Four of these go on each toy car, 80,000 a year. It is the hard centre of a wheel: it grips the axle, carries a soft tyre, and should look like a car's wheel from outside.

Datum is the plane of the tyre's inner face, outward positive.
- The axle is 2 mm steel and ends at +6.0. Its last 5.5 mm is knurled to 2.15 mm. It must be held without glue, and its end must not show.
- The wooden rail in which the axle turns has its outer face at -4.25. The wheel should touch nothing else, with about 0.5 mm of play there.
- The tyre is 8.5 mm wide. It has a lip 1.8 mm wide at each side, 22.9 mm in free diameter, and a hollow of 26.4 mm diameter between the lips.

A wheel normally takes 12.5 N when a child leans on the car, and 50 N if the hand is right above it.

PP is tough enough to let a knurl bite without splitting, and moulding pays at 80,000 a year.

The hub reaches back to -3.75, which leaves 0.5 mm to the rail. Its blind bore is 1.95 mm, so the 2.15 mm knurl digs in by 0.2 mm on diameter. A tapered mouth, 2.3 mm wide, guides the axle in. The bore stops at +6.0, behind a closed cap.

The barrel is 23.4 mm across, which stretches the tyre's lips by 0.5 mm. A bead 0.6 mm high fills the width between the lips and keeps the tyre from walking off. The bead's peak is at mid-width and falls away to both sides, so the mould can part there without slides.

Five U-shaped spokes, 2.9 mm deep, join barrel to hub and leave ten windows. The barrel's wall is about 1.1 mm beside the bead and the web's 1.2 mm, so they cool evenly. Under the bead the wall is up to 1.7 mm. That band takes about twice as long to cool and may sink a little, mostly out of sight under the tyre and behind the spokes. One degree of draft on the hub and inside the barrel, behind the web, helps release. The spokes' sides and the barrel's front 2.9 mm have one degree too, opening outward, which is 0.05 mm a side. Straight walls there would scrape along the steel for the whole 2.9 mm as the mould opens, and scuff the side that shows. Small dimples suggest wheel studs.

CAD program (CadQuery, mm):

```python
"""Rim."""

import math
import cadquery as cq

PLY = 2.5  # the rail's nominal thickness; the mould is cut to this, whatever a batch of plywood measures
AXLE_L = 82
ROD_CHAMFER = 0.3
WHEEL_Y = 35  # the tyre's inner face
SIDE_PLAY = 0.5  # between hub and rail
RAIL_Y = 29.5
TYRE_W = 8.5
TYRE_WALL = 1.8
RIM_D, RIM_W, RIM_WALL = 23.4, 8.8, 1.1
BEAD_H = 0.6  # lies between the tyre's lips
WEB_Z, WEB_T, WEB_R = 5.9, 1.2, 6.4
SPOKES = 5
SPOKE_OUTSIDE = [(3.8, 1.2), (7, 3.2), (10.4, 4.4)]  # one leg of a U
SPOKE_INSIDE = [(4.8, 0.7), (7.4, 2.2), (10.7, 2.8)]
CAP_D, CAP_H, CAP_DIMPLE = 3.6, 0.6, (2, 0.2)
STUD_R, STUD_DIMPLE = 3, (1, 0.3)  # mock wheel studs round the cap
HUB_D, HUB_BORE = 4.4, 1.95  # the bore grips the axle's knurl
HUB_END = RAIL_Y + PLY / 2 + SIDE_PLAY - WHEEL_Y
HUB_MOUTH_D, HUB_MOUTH_L, HUB_FILLET = 2.3, 3.5, 0.4
DRAFT = 1

slope = math.tan(math.radians(DRAFT))


def spoke_solid(leg, z_from, z_to):
    """The area between a curved leg and its mirror image, out into the barrel, narrowing from z_from to z_to."""
    other = [(x, -y) for x, y in leg]
    wide = (
        cq.Workplane("XY", origin=(0, 0, z_from))
        .moveTo(*leg[0])
        .threePointArc(leg[1], leg[2])
        .threePointArc((math.hypot(*leg[-1]), 0), other[-1])
        .threePointArc(other[1], other[0])
        .close()
        .val()
    )
    narrow = wide.offset2D(-slope * abs(z_to - z_from), "intersection")[0]
    narrow = narrow.translate(cq.Vector(0, 0, z_to - z_from))
    return cq.Workplane(obj=cq.Solid.makeLoft([wide, narrow]))


outer, inner = RIM_D / 2, RIM_D / 2 - RIM_WALL
bead_from, bead_to = TYRE_WALL, TYRE_W - TYRE_WALL

# hub, web and centre cap
rim = (
    cq.Workplane("XZ")
    .polyline([
        (0, HUB_END), (HUB_D / 2, HUB_END), (HUB_D / 2 + slope * (WEB_Z - HUB_END), WEB_Z), (WEB_R, WEB_Z), (WEB_R, WEB_Z + WEB_T),
        (CAP_D / 2, WEB_Z + WEB_T), (CAP_D / 2, WEB_Z + WEB_T + CAP_H), (0, WEB_Z + WEB_T + CAP_H),
    ])
    .close()
    .revolve(360, (0, 0, 0), (0, 1, 0))
)
rim = (
    rim.edges("%CIRCLE")
    .filter(lambda e: e.radius() < WEB_R / 2 and WEB_Z / 2 < e.Center().z < WEB_Z + WEB_T + CAP_H / 2)
    .fillet(HUB_FILLET)
)

spoke = spoke_solid(SPOKE_OUTSIDE, WEB_Z, RIM_W)  # forward, and narrower toward the front
for i in range(SPOKES):
    rim = rim.union(spoke.rotate((0, 0, 0), (0, 0, 1), i * 360 / SPOKES))

window = spoke_solid(SPOKE_INSIDE, RIM_W, WEB_Z)  # the window that makes each spoke a U, narrower toward the web
for i in range(SPOKES):
    rim = rim.cut(window.rotate((0, 0, 0), (0, 0, 1), i * 360 / SPOKES))

# barrel, with the bead that keeps the tyre on; it takes in the spokes' ends, and opens both ways from the web
barrel = (
    cq.Workplane("XZ")
    .polyline([
        (inner + slope * WEB_Z, 0), (outer, 0), (outer, bead_from), (outer + BEAD_H - slope * TYRE_W / 2, bead_from + BEAD_H / 2),
        (outer + BEAD_H, TYRE_W / 2), (outer + BEAD_H - slope * TYRE_W / 2, bead_to - BEAD_H / 2), (outer, bead_to),
        (outer, RIM_W), (inner + slope * (RIM_W - WEB_Z), RIM_W), (inner, WEB_Z),
    ])
    .close()
    .revolve(360, (0, 0, 0), (0, 1, 0))
)
rim = rim.union(barrel)

cap_dimple = (
    cq.Workplane("XY", origin=(0, 0, WEB_Z + WEB_T + CAP_H))
    .circle(CAP_DIMPLE[0] / 2)
    .extrude(-CAP_DIMPLE[1])
)
stud_dimples = (
    cq.Workplane("XY", origin=(0, 0, WEB_Z + WEB_T))
    .polarArray(STUD_R, 180 / SPOKES, 360, SPOKES)
    .circle(STUD_DIMPLE[0] / 2)
    .extrude(-STUD_DIMPLE[1])
)
rim = rim.cut(cap_dimple).cut(stud_dimples)

# blind bore, with a mouth that leads the axle in
floor, mouth = AXLE_L / 2 - WHEEL_Y, HUB_END + HUB_MOUTH_L
bore = (
    cq.Workplane("XZ")
    .polyline([
        (0, HUB_END), (HUB_MOUTH_D / 2, HUB_END), (HUB_MOUTH_D / 2 - slope * HUB_MOUTH_L, mouth),
        (HUB_BORE / 2, mouth + ROD_CHAMFER), (HUB_BORE / 2, floor), (0, floor),
    ])
    .close()
    .revolve(360, (0, 0, 0), (0, 1, 0))
)

result = rim.cut(bore)
```
